Each submerged arc head carries its own flux, which runs down to the nozzle by weight alone. The container must last a seam of 13.6 m at about 0.65 litres a metre. It is filled by hand from above between passes.

It stands on a level 6 mm bracket. A valve with an M20 x 1.5 neck comes up from below through a 20.5 mm hole and is held by a nut inside, 30 mm across flats and 10 mm high. The neck has a 12 mm bore and ends 14 mm above the bracket. The head's arm is 160 mm from the neck's axis, so stay within a radius of 150 mm. The whole thing moves with the torch, and every kilogram hangs on a small slide. Flux is abrasive and must not be left lying in corners. Twelve a year.

The seam needs 13.6 x 0.65 = 8.84 litres. A round shape with an inner radius of 135 mm stays within the room. With a cone up to 143 mm and a straight wall up to 260 mm it holds 6.70 + 2.58 = 9.28 litres to the brim. That is enough for the seam, but with only 0.4 litres to spare, so the hopper must be filled almost to the brim.

The cone slopes at 45 degrees, steep enough for dry granules to slide, and meets the wall in a 6 mm bend, so the sheet itself has no sharp corner to hold them. The floor is a small flat, about 48 mm across, at the bottom of a well 60 mm wide, with room for the nut and a socket. It has the 20.5 mm hole for the valve's neck.

The neck ends 11 mm above the floor, so with a bare floor a ring of flux would stay lying round the nut. Once the nut is tight, the well is therefore filled with two-part silicone paste, which sets right through. It is smoothed round a greased 12 mm peg in the neck, so that it carries the cone's slope on over the neck's end to the edge of the bore. The well keeps this filling small: about 60 cm3, or 0.1 kg. It has to be cut out and renewed whenever the valve is changed.

Spinning makes this shape in one piece, without a seam, on a simple former; twelve a year would not pay for a press tool. Aluminium 3003 spins well. At 3 mm the hopper weighs about 1.5 kg, where steel would weigh about 4.4 kg, and it still has some thickness to wear.

The model, in CadQuery:

```python
"""Flux hopper."""

import cadquery as cq

HOPPER_R = 135
HOPPER_FLOOR = 30
HOPPER_WELL = 38  # the well round the nut is filled with silicone, from here down to the neck's bore
HOPPER_CONE = 143
HOPPER_H = 260
HOPPER_T = 3
HOPPER_HOLE = 20.5
Z = cq.Vector(0, 0, 1)


def folded(points, t, r):
    """The section of a bent sheet that lies to the left of the points, with inner radius r."""
    line = [cq.Vector(*p) for p in points]
    ways = [(b - a).normalized() for a, b in zip(line, line[1:])]
    pairs = list(zip([ways[0], *ways], [*ways, ways[-1]]))
    other = [p + Z.cross(a + b) * (t / (1 + a.dot(b))) for p, (a, b) in zip(line, pairs)]
    outline = [(p.x, p.y) for p in line + other[::-1]]
    sketch = cq.Sketch().polygon([*outline, outline[0]])
    for p, q, (a, b) in list(zip(line, other, pairs))[1:-1]:
        outer, inner = (p, q) if a.cross(b).z > 0 else (q, p)
        for corner, radius in [(outer, r + t), (inner, r)]:
            nearest = cq.selectors.NearestToPointSelector(corner.toTuple())
            sketch = sketch.reset().vertices(nearest).fillet(radius)
    return sketch.reset()


HOPPER_LINE = [(HOPPER_R, HOPPER_H), (HOPPER_R, HOPPER_CONE), (HOPPER_FLOOR, HOPPER_WELL), (HOPPER_FLOOR, HOPPER_T), (HOPPER_HOLE / 2, HOPPER_T)]
HOPPER_BEND = 6

result = (
    cq.Workplane("XZ")
    .placeSketch(folded(HOPPER_LINE, HOPPER_T, HOPPER_BEND))
    .revolve(360, (0, 0, 0), (0, 1, 0))
)
```
